This housing protects the encoder at the rear of a servo motor and carries the signal connector. z runs rearward from its seat on the motor, y upward from the shaft axis.

- Motor: a round platform 79.96 mm across and 2.5 mm high; O-ring 80 × 1.5; M4 threads on a 103 mm circle at 32° and every 90°.
- Lid at z = 44: pilot 74.96 mm across, 3 mm long; O-ring 75 × 1.5; three M3 screws on an 88 mm circle from 18°, reaching 7.5 mm in.
- Connector: 25 mm square flange on a face at y = 46, centred at z = 31; body 16.9 mm across, 4 mm deep; O-ring 17 × 1.5; four M2.5 screws at 19.8 mm pitch, 5.5 mm deep.
- Inside: encoder arm 73.5 mm across up to z = 8, then encoder and board 48 mm across.
- IP65; 3,000 a year.

Three sealed joints meet in one small can, and two of them must be concentric. I cast it in A356 in a gravity die, with a slide for the connector's hole, then turn both ends and mill the pad.

The body is about 83 mm across at the lid. Each O-ring lies in a recess 1.15 mm deep at the mouth of its bore, so the metal faces meet and squeeze the 1.5 mm cord by about 23 %. The foot's bore is 3.5 mm deep and the lid's 4 mm, each 1 mm deeper than its pilot, so neither pilot bottoms first.

The M4 circle lies just outside the 102 mm foot flange, so four 10 mm ears carry those screws. Three more ears blend into the body for the lid. The connector sits on a flat pad 28 mm wide, thick enough that its M2.5 threads, 6.3 mm deep, end blind and cannot leak.

CAD program (CadQuery, mm):

```python
"""Encoder housing."""

from math import atan2, cos, degrees, hypot, radians, sin, sqrt, tan
import cadquery as cq

FRAME = 140
CLEARANCE = {2.5: 2.9, 3: 3.4, 4: 4.5, 6: 6.6}
PITCH = {2.5: 0.45, 3: 0.5, 4: 0.7, 6: 1, 10: 1.5}
GLAND = {1.5: (2.1, 1.15), 2: (2.8, 1.5)}  # O-ring cord: width and depth of its recess
GRAVITY_STOCK = 1
DIE_DRAFT = 1
CORE_DRAFT = 1.5
PLATFORM_D = 80
PLATFORM_H = 2.5
CAN_FLANGE_D, CAN_FLANGE_T, CAN_D, CAN_L = 102, 8, 84, 44
CAN_CIRCLE = 103
CAN_TURN = 32
CAN_EAR_D = 10
CAN_EAR_T = 7
CAN_SCREW = (4, 16)
CAN_BORE, CAN_CORD = 75, 1.5
LID_CIRCLE, LID_EARS, LID_TURN, LID_EAR_D, LID_SCREW, LID_TAP = 88, 3, 18, 8, (3, 12), 8.5
LID_PILOT = 3
PAD_W, PAD_TOP, PAD_FROM, SIGNAL_Z = 28, 46, 9, 31
SIGNAL_PITCH = 19.8
SIGNAL_HOLE, SIGNAL_SCREW, SIGNAL_TAP = 17, (2.5, 8), 6.3


def polar(radius, angle):
    return radius * cos(radians(angle)), radius * sin(radians(angle))


def bolt_circle(diameter, count, first=0):
    return [polar(diameter / 2, first + k * 360 / count) for k in range(count)]


def four_corners(x, y):
    return [(x, y), (-x, y), (-x, -y), (x, -y)]


def lean(height, angle):
    """What a face gives way over that height at that draft."""
    return height * tan(radians(angle))


def drill_depth(size, tapped):
    """Depth of the full diameter under a blind thread."""
    return tapped + 1.75 * PITCH[size]


def gland(bore, cord, face, way):
    """Mouth of a bore that takes an O-ring round its pilot; way is the direction into the piece."""
    width, depth = GLAND[cord]
    r, floor = bore / 2, face + way * depth
    return [(r + width, face), (r + width, floor), (r + 0.3, floor), (r, floor + way * 0.3)]


CAN_POINTS = bolt_circle(CAN_CIRCLE, 4, CAN_TURN)
LID_POINTS = bolt_circle(LID_CIRCLE, LID_EARS, LID_TURN)
SIGNAL_POINTS = four_corners(SIGNAL_PITCH / 2, SIGNAL_PITCH / 2)
OUTSIDE = FRAME  # a radius beyond every corner
CAN_FOOT_BORE = [*gland(PLATFORM_D, CAN_CORD, 0, 1), (PLATFORM_D / 2, PLATFORM_H + 1), (CAN_BORE / 2, PLATFORM_H + 1)]
CAN_LID_BORE = [*gland(CAN_BORE, CAN_CORD, CAN_L, -1), (CAN_BORE / 2, CAN_L - LID_PILOT - 1), (CAN_BORE / 2 - 2, CAN_L - LID_PILOT - 1)]


def half_section(points):
    """The profile that a turned piece is revolved from."""
    return cq.Workplane("XZ").polyline(points).close()


def blind_hole(size, depth, tip=140):
    """Half section of a drilled hole that goes down from z = 0."""
    return half_section([(0, 0), (size / 2, 0), (size / 2, -depth), (0, -depth - lean(size / 2, 90 - tip / 2))])


def tapped_hole(size, tapped):
    """A blind thread that goes down from z = 0, with its drilled run-out."""
    thread = cq.Workplane("XY").circle(size / 2).extrude(-tapped)
    return blind_hole(size - PITCH[size], drill_depth(size, tapped)).revolve().union(thread).val()


def eared_outline(plane, diameter, circle, ear, blend=3):
    """A disc with the lid's screw ears blended into it."""
    r, c, e = diameter / 2, circle / 2, ear / 2
    x = ((r + blend) ** 2 - (e + blend) ** 2 + c ** 2) / (2 * c)
    y = sqrt((r + blend) ** 2 - x ** 2)
    on_disc = (x * r / (r + blend), y * r / (r + blend))
    on_ear = (c + (x - c) * e / (e + blend), y * e / (e + blend))

    def spot(p, angle, side=1):
        return polar(hypot(*p), angle + side * degrees(atan2(p[1], p[0])))

    outline = plane.moveTo(*spot(on_disc, LID_TURN, -1))
    for angle in range(LID_TURN, 360, 360 // LID_EARS):
        outline = (
            outline.radiusArc(spot(on_ear, angle, -1), blend)
            .threePointArc(polar(c + e, angle), spot(on_ear, angle))
            .radiusArc(spot(on_disc, angle), blend)
            .radiusArc(spot(on_disc, angle + 360 / LID_EARS, -1), -r)
        )
    return outline.close()


SIGNAL_PAD = cq.Plane(origin=(0, PAD_TOP, SIGNAL_Z), xDir=(0, 0, 1), normal=(0, 1, 0))


def can_room():
    s = GRAVITY_STOCK
    return half_section([(0, -s), (CAN_BORE / 2 + 1.1, -s), (CAN_BORE / 2 - s, CAN_L + s), (0, CAN_L + s)]).revolve()


def signal_core():
    """The cast hole under the receptacle, from the pad down."""
    r = SIGNAL_HOLE / 2 - GRAVITY_STOCK
    return half_section([(0, 2), (r, 2), (r - lean(PAD_W / 2 + 2, 2 * CORE_DRAFT), -PAD_W / 2), (0, -PAD_W / 2)]).revolve()


def encoder_housing_casting():
    s = GRAVITY_STOCK
    wider = lean(CAN_L - CAN_FLANGE_T, DIE_DRAFT)
    flange = (
        cq.Workplane("XY", origin=(0, 0, -s))
        .circle(CAN_FLANGE_D / 2)
        .extrude(CAN_FLANGE_T + s, taper=DIE_DRAFT)
        .faces(">Z")
        .edges()
        .fillet(1.5)
    )
    seats = (
        cq.Workplane("XY", origin=(0, 0, CAN_EAR_T))
        .pushPoints(CAN_POINTS)
        .circle(CAN_EAR_D / 2 - 0.6)
        .extrude(CAN_FLANGE_T, taper=-2 * DIE_DRAFT)
    )
    ears = (
        cq.Workplane("XY", origin=(0, 0, -s))
        .pushPoints(CAN_POINTS)
        .circle(CAN_EAR_D / 2)
        .extrude(CAN_EAR_T + s, taper=DIE_DRAFT)
    )
    body = eared_outline(
        cq.Workplane("XY", origin=(0, 0, CAN_FLANGE_T - 2)), CAN_D + wider, LID_CIRCLE, LID_EAR_D + 2 * wider
    ).extrude(CAN_L + s - CAN_FLANGE_T + 2, taper=DIE_DRAFT)
    pad = (
        cq.Workplane("XY", origin=(0, PAD_TOP + 1.2 * s + wider - PAD_W / 4, CAN_FLANGE_T - 3))
        .placeSketch(cq.Sketch().rect(PAD_W + 2 * wider, PAD_W / 2).vertices().fillet(1.5))
        .extrude(CAN_L + s - CAN_FLANGE_T + 3, taper=DIE_DRAFT)
    )
    return (
        flange.cut(seats)
        .union(ears)
        .union(body)
        .union(pad)
        .cut(can_room())
        .cut(signal_core().val().moved(SIGNAL_PAD.location))
    )


can = (
    encoder_housing_casting()
    .cut(half_section([(0, -2), (OUTSIDE, -2), (OUTSIDE, 0), *CAN_FOOT_BORE, (0, CAN_FOOT_BORE[-1][1])]).revolve())
    .cut(half_section([(0, CAN_L + 2), (OUTSIDE, CAN_L + 2), (OUTSIDE, CAN_L), *CAN_LID_BORE, (0, CAN_LID_BORE[-1][1])]).revolve())
)
can = (
    can.copyWorkplane(cq.Workplane("XY"))
    .pushPoints(CAN_POINTS)
    .circle(CLEARANCE[CAN_SCREW[0]] / 2)
    .cutThruAll()
)
can = (
    can.copyWorkplane(cq.Workplane("XY", origin=(0, 0, CAN_L)))
    .pushPoints(LID_POINTS)
    .cutEach(lambda loc: tapped_hole(LID_SCREW[0], LID_TAP).moved(loc), True)
)
can = can.cut(cq.Workplane(SIGNAL_PAD).box(2 * (SIGNAL_Z - PAD_FROM), 2 * PAD_W, 4, centered=(True, True, False)))
can = (
    can.copyWorkplane(cq.Workplane(SIGNAL_PAD))
    .pushPoints([(0, 0)])
    .cboreHole(SIGNAL_HOLE, SIGNAL_HOLE + 2 * GLAND[CAN_CORD][0], GLAND[CAN_CORD][1], PAD_W / 2)
    .pushPoints(SIGNAL_POINTS)
    .cutEach(lambda loc: tapped_hole(SIGNAL_SCREW[0], SIGNAL_TAP).moved(loc), True)
)

result = can
```
